A towed ball launcher rolls on two small wheels over paths, thresholds and kerbs, and this is their running surface, 4,000 a year. The nylon rim under it is 20 mm wide and 100 mm across, with a central ridge 2 mm wide that rises 3 mm; measured from the axle, the court is 68 mm below when the machine stands on its feet, the body shell is 65 mm ahead, and a bracket stands 22 mm inboard of the wheel's middle plane. Each wheel carries about 110 N in towing and up to 320 N at a kerb, and the tyre must not creep or roll off the rim.

The shell limits the radius to less than 65 mm, and the wheel must hang clear while the machine plays. A radius of 62.5 mm leaves 2.5 mm to the shell and 5.5 mm to the court, and is otherwise as large as it can sensibly be, because a larger wheel climbs kerbs more easily.

The section is a half-round of 12 mm radius, 24 mm wide. It rolls on when the machine leans to one side, and has no sharp shoulder to tear. It stands 12.5 mm high over the rim and 9.5 mm over the ridge, so there is solid rubber to take the 320 N blow, and no air to lose.

It is moulded straight onto the rim. The rubber closes round the ridge, which stops it from walking off sideways, and its flanks overhang the rim by 2 mm on each side to guard the nylon edge. But the ridge is smooth all round, so it does not stop the tyre from creeping round the rim, and rubber does not bond reliably to bare nylon. The rim's outside is therefore degreased and coated with a rubber-to-nylon bonding agent before the rubber is moulded on and cured. Even if the whole 320 N dragged the tread round, that would be 320 x 62.5 / 50 = 400 N at the rim, over some 6,300 mm2: about 0.06 N/mm2, where a sound bond carries well over 1.

The part in build123d (millimetres):

```python
"""Transport tyre. It is moulded and cured onto the nylon rim, whose outside is first coated with a bonding agent."""

from build123d import *

TYRE_R = 62.5
TYRE_W = 24
RIM_R = 50
RIM_W = 20


def rim_outline():
    """The rim's outside, with a ridge that keys the tyre."""
    half, r = RIM_W / 2, RIM_R - 0.2
    return [(r, -half), (RIM_R, -1.2), (RIM_R + 3, -1), (RIM_R + 3, 1), (RIM_R, 1.2), (r, half)]


half = TYRE_W / 2
with BuildPart() as tyre:
    with BuildSketch(Plane.XZ):
        with BuildLine():
            seat_line = Polyline(*rim_outline())
            flanks = [Line(seat_line @ end, (RIM_R + 0.5, way * half)) for end, way in ((0, -1), (1, 1))]
            ThreePointArc(flanks[0] @ 1, (TYRE_R, 0), flanks[1] @ 1)
        make_face()
    revolve(axis=Axis.Z)

result = tyre.part
```
